- Purpose: insulate the floor and long walls of a metal can from the switching contacts inside it.
- Can inside: 65.78 x 26.78 mm. Vertical corners R1.89, floor edges R1.39.
- Measured from the can's inside floor, the base closes the space at 41.39 mm.
- Mechanism: pivot heads come within 0.33 mm of the long walls, and a metal frame within 0.38 mm of the floor.
- The end walls carry screws and must stay accessible.
- Duty: 27 V DC arcs at the contacts; 500 V insulation test; 75 g shock. The can slides over the mechanism at assembly, so nothing may curl inwards.
- 20,000 a year.

With only 0.33 mm beside the pivot heads, a moulded insulator has no room. Polyester film 0.1 mm thick leaves 0.23 mm there and 0.28 mm under the frame.

One strip is cut on a steel-rule die and folded warm into a U, covering the floor and both long walls without a joint. The folds have a 1.29 mm inside radius, so their outside matches the can's 1.39 mm floor edge and the film lies flat.

The length is 62 mm, exactly the straight part of the wall: 65.78 - 2 x 1.89. A longer strip would ride up in the corners. The ends stay open for the screws. The sides rise 40.89 mm from the can's floor, 0.5 mm short of the base. Varnish holds the edges against the can while it slides on.

CAD program (FreeCAD, mm):

```python
"""Liner. z = 0 is the upper face of its floor; the can's inside floor lies at z = -0.1."""

import math

import FreeCAD as App
import Part
from FreeCAD import Vector

WIDTH = 28
BOTTOM_R = 2
CAN_T = 0.61
LINER_T, LINER_L, LINER_H = 0.1, 62, 41.5
WALL_Y = WIDTH / 2 - CAN_T
LINER_R = BOTTOM_R - CAN_T - LINER_T


def u_line(inside, t, top):
    side = inside + t / 2
    return [(-side, top), (-side, -t / 2), (side, -t / 2), (side, top)]


LINER_LINE = u_line(WALL_Y - LINER_T, LINER_T, LINER_H - CAN_T - LINER_T)


def u_edges(side, bottom, top, r):
    """Edges of a U in the YZ plane, from its -y end to its +y end, with corners of radius r."""
    k = r * (1 - math.sqrt(0.5))
    a = Vector(0, -side, top)
    b = Vector(0, -side, bottom + r)
    c = Vector(0, -side + r, bottom)
    d = Vector(0, side - r, bottom)
    e = Vector(0, side, bottom + r)
    f = Vector(0, side, top)
    return [
        Part.makeLine(a, b),
        Part.Arc(b, Vector(0, -side + k, bottom + k), c).toShape(),
        Part.makeLine(c, d),
        Part.Arc(d, Vector(0, side - k, bottom + k), e).toShape(),
        Part.makeLine(e, f),
    ]


def bent(line, t, r):
    """Section of sheet t thick along its middle line, with bends of inside radius r."""
    side, bottom = line[2]
    top = line[3][1]
    outer = u_edges(side + t / 2, bottom - t / 2, top, r + t)
    inner = u_edges(side - t / 2, bottom + t / 2, top, r)
    right = Part.makeLine(Vector(0, side + t / 2, top), Vector(0, side - t / 2, top))
    left = Part.makeLine(Vector(0, -side + t / 2, top), Vector(0, -side - t / 2, top))
    return Part.Face(Part.Wire(outer + [right] + inner[::-1] + [left]))


section = bent(LINER_LINE, LINER_T, LINER_R)
section.translate(Vector(-LINER_L / 2, 0, 0))
liner = section.extrude(Vector(LINER_L, 0, 0))

result = liner
Part.show(result)
```
